- Carries a sealant doser on a robot's carriage.
- Datum: the side face of a 70 mm square steel arm, x = 0, where this part begins. The arm's underside is z = 0.
- A 70 mm square steel leg stands under the far end, centred at x = 595, with its top at z = 0.
- A 66 mm square steel cap, 3 mm thick, is welded over this part's far end and closes it.
- The doser's foot is 70 wide and lies at z = 70, from x = 30 to 545. It has two M8 × 20 screws, at x = 50 and 525, through 12 mm of foot.
- Load: 30 kg of doser and shield, while the carriage runs into its end stops, at about 15 m/s² along x.
- The frame is painted as one. Sealant drips.
- 300 a year.

The doser's foot lies exactly 70 mm above the leg's top, so a 70 mm square tube fills the height without packing and meets the arm flush.

Strength decides nothing: 300 N in the middle of 600 mm gives 45 N m, about 1.3 MPa in this section. At the end stops the doser and shield push with 30 × 15 = 450 N along x. Taken at 150 mm above the foot, which is 185 mm above the tube's axis, that is 83 N m more. Even with both added in full, 128 N m gives less than 4 MPa, against a yield of 235 MPa. The 8 mm wall is there for the screws. It holds a full diameter of M8 thread, so the doser bolts straight into the top wall at 50 and 525 mm, with no nuts inside a closed tube.

The length is 640 mm, which covers the leg and leaves 10 mm beyond it for the weld. The tube is S235, sawn square, drilled and tapped, then welded to arm and leg and painted with them.

The model, in CadQuery:

```python
"""Shelf. The tube lies along z, which is the brief's x, from the arm's side face at z = 0. Here y is up and the origin is on the tube's axis, so its underside, the brief's z = 0, is at y = -35."""

import cadquery as cq

TUBE = 70
TUBE_WALL = 8
POST_AT = (400, -330)
PROP_AT = (560, 300)


def box_tube(w, h, wall, long):
    outer = cq.Workplane("XY").rect(w, h).extrude(long).edges("|Z").fillet(wall + 1)
    inner = cq.Workplane("XY").rect(w - 2 * wall, h - 2 * wall).extrude(long).edges("|Z").fillet(1)
    return outer.cut(inner)


SHELF_L = PROP_AT[1] - POST_AT[1] + 10
SHELF_FROM = POST_AT[1] + TUBE / 2
DOSER_FIX = [(0, -245), (0, 230)]
DOSER_FIX_D = 8  # M8, tapped through the top wall


def make_shelf():
    top = cq.Plane(origin=(0, TUBE / 2, -SHELF_FROM), xDir=(0, 0, 1), normal=(0, 1, 0))
    return (
        box_tube(TUBE, TUBE, TUBE_WALL, SHELF_L)
        .copyWorkplane(cq.Workplane(top))
        .pushPoints([(y, x) for x, y in DOSER_FIX])
        .hole(DOSER_FIX_D, TUBE_WALL)
    )


result = make_shelf()
```
